Two posts guide the carriage of a 1,200 kg pallet lift. Design one that works on either side.

Datum: the post's foot on its base plate, with x = 0 at the outer face, x toward the carriage, z up. A top beam rests on it at z = 2,365 and presses with 15.1 kN. The beam's end plate is held to the outer face by four M10 bolts, 25 mm either side of the middle at z = 2,295 and 2,340. Two guide rollers, 77.7 in diameter and 580 mm apart, run in it and push about 9.5 kN each, one forward and one backward. Their rings lie between x = 16 and 39, and they travel from z = 50 to 2,310. A small roller in the end of each runs on a face at x = 12.7. The rollers' mounting plates begin at x = 65 and can be set 1.5 mm either way.

A reinforcing strip, a base plate, a gusset and a block for a lock pin get welded on, and two switch cams on the right post only. The strip, 100 x 8, lies on the front flange from x = 0 to 100. A terminal box, a cable duct and a connector go on the outer face. 60 a year.

The rollers need two facing tracks and an end face, which is just what a channel offers. A rolled mast channel of 101.6 x 63.5 with 12.7 mm walls, in S355, is sawn to 2,365.

Its raw gap is 76.2 mm, so a 77.7 mm roller will not go in. The track is milled to 78.3 mm, about 1 mm off each side, which leaves 0.6 mm of play. This is done last, because the welded strip and base would pull a finished track out of line. It starts 20 mm above the foot, below the lowest roller.

The flange tips are milled back to 60 mm, before the strip is welded on: the cut runs 5 mm past each flange, and would go as deep into the strip. At 63.5 they would stand only 1.5 mm from the mounting plates, which could then touch when adjusted.

The roller pair bends the post with 9.5 kN x 0.58 m = 5.5 kN m: about 90 MPa together with the load from above, without counting the strip. The thick web takes M6 and M10 threads directly, and both posts are drilled alike.

The part in build123d (millimetres):

```python
"""Post. The track of the guide rollers. Both posts are drilled alike.
Its foot is at z = 0; y runs from the outer face toward the carriage, as x does in the brief."""

from build123d import *

X = Vector(1, 0, 0)
Y = Vector(0, 1, 0)
ON_BASE = (Align.CENTER, Align.CENTER, Align.MIN)
BEAM = (120, 80, 4)
BEAM_Z = 90
FLOOR_TOP = BEAM_Z + BEAM[1] / 2
POST = (101.6, 63.5, 12.7)  # rolled mast channel MC 4 x 13.8 to ASTM A6
POST_TRACK, POST_TIPS, TRACK_START, TRACK_CUTTER = 78.3, 60, 20, (20, 1)  # the track is milled after welding, for combined rollers of 77.7; the tips before
POST_TOP = 2535
POST_PAD, FOOT_PLATE = 25, 15
POST_BASE = FLOOR_TOP + POST_PAD + FOOT_PLATE
END_BOLTS = [(y, POST_TOP - z) for y in (-25, 25) for z in (25, 70)]
DUCT_SCREWS = (950, 1600, 2250)
BOX_Z = 737.5
BOX_SCREWS = (-72, 72)
SOCKET_Z = 603
SOCKET_SCREWS = [(u, -30) for u in (-32, 32)]


def spot(at, way):
    """The place at a point whose z points along way."""
    way = Vector(way)
    return Location(Plane(at, x_dir=Y if abs(way.X) > 0.9 else X - way * way.X, z_dir=way))


def outline(plane, corners, radius=0):
    with BuildSketch(plane) as sketch:
        Polygon(*corners, align=None)
        if radius:
            fillet(sketch.vertices(), radius)
    return sketch.sketch


def oblong(plane, u0, u1, v0, v1, radius=0):
    return outline(plane, [(u0, v0), (u1, v0), (u1, v1), (u0, v1)], radius)


def channel_section(plane, wide, high, wall):
    u = wide / 2
    return outline(plane, [(-u, 0), (u, 0), (u, high), (u - wall, high), (u - wall, wall), (wall - u, wall), (wall - u, high), (-u, high)])


def boss(d, points, way, long, mode=Mode.ADD):
    with Locations(*[spot(p, way) for p in points]):
        Cylinder(d / 2, long, align=ON_BASE, mode=mode)


def drill(d, points, way, deep):
    """Holes that go through; one of a thread's diameter is tapped."""
    boss(d, points, way, deep, Mode.SUBTRACT)


holes = [(0, z) for z in (*DUCT_SCREWS, *(BOX_Z + v for v in BOX_SCREWS))] + [(u, SOCKET_Z + v) for u, v in SOCKET_SCREWS]
(wide, high, web), (cutter, corner) = POST, TRACK_CUTTER
with BuildPart() as post:
    extrude(channel_section(Plane.XY, *POST), POST_TOP - POST_BASE)
    for span, floor in ((POST_TRACK, web), (wide + cutter / 2, POST_TIPS)):
        cut = extrude(oblong(Plane.XZ.offset(-floor), -span / 2, span / 2, TRACK_START, POST_TOP, cutter / 2), high, dir=Y, mode=Mode.PRIVATE)
        add(cut.fillet(corner, cut.edges().group_by(Axis.Y)[0]), mode=Mode.SUBTRACT)
    drill(10, [(u, 0, z - POST_BASE) for u, z in END_BOLTS], Y, POST[2])
    drill(6, [(u, 0, z - POST_BASE) for u, z in holes], Y, POST[2])

result = post.part
```
